The front idler wheel of a tracked robot stands out from a 2 mm side frame, and this part holds it at its distance. Measured outward from the frame's face, the inner ring of the wheel's bearing begins at 20 mm; it is 5.2 mm across outside, with a 4 mm bore. Round it the bearing's shield, which turns with the wheel, stands 0.25 mm further out from the frame, up to 7 mm across. The wheel's disc begins at 19 mm, with an 8.1 mm hole round the bearing, and turns. Three 5.5 mm screw heads on a 16 mm circle turn with it, from 16 to 19 mm. An M4 axle screw clamps everything with about 1,250 N through a level slot in the frame, 4.3 mm wide and 9.3 mm long, where the axle is set to tension the track. A jammed track can pull the wheel along the slot with 78 N, 28.5 mm out. Two per robot make 2,000 a year.

The two ends ask for different diameters, so this is a stepped sleeve, 20 mm long, turned from 6061-T6 bar and faced to length.

At the frame it is 8 mm across, to bridge the 4.3 mm slot with metal on both sides. Those seats reach about 3.2 mm along the slot from the axis, so the clamp resists tipping with 1,250 x 3.2 = 4,000 N mm. The jammed track applies 78 x 28.5 = 2,220 N mm. Friction of 0.15 on that one face already holds 190 N against sliding.

At the wheel the last 2 mm drop to 5.8 mm. This nose reaches 1 mm into the disc's hole and presses on the inner ring, while the shoulder stays 1 mm clear of the turning disc. The 8 mm body passes 1.25 mm inside the screw heads.

The nose bears on about 6 mm² of ring: 1,250 / 6 = 208 MPa, under the alloy's 275 MPa or so. The bore is 4.1 mm.

The part in CadQuery (millimetres):

```python
"""Idler spacer."""

import cadquery as cq

FRAME_Y = 56  # outer face of a side frame
TRACK_Y = 84.5  # middle of a track
WHEEL_GAP = 15
BEARING_W = 3
SEAT_DEPTH = 2
SLEEVE_D, SLEEVE_BORE = 5.8, 4.1  # all that bears on an inner ring
SPACER_D, SPACER_NOSE_L = 8, 2
BEARING_Y = TRACK_Y - WHEEL_GAP / 2 + SEAT_DEPTH - BEARING_W  # where a spacer meets its wheel
SLEEVE_EDGE = 0.15

sleeve = (
    cq.Workplane("XY")
    .circle(SPACER_D / 2)
    .extrude(BEARING_Y - FRAME_Y - SPACER_NOSE_L)
    .faces(">Z")
    .workplane()
    .circle(SLEEVE_D / 2)
    .extrude(SPACER_NOSE_L)
    .faces(">Z")
    .workplane()
    .hole(SLEEVE_BORE)
    .faces("<Z or >Z")
    .edges()
    .chamfer(SLEEVE_EDGE)
)

result = sleeve
```
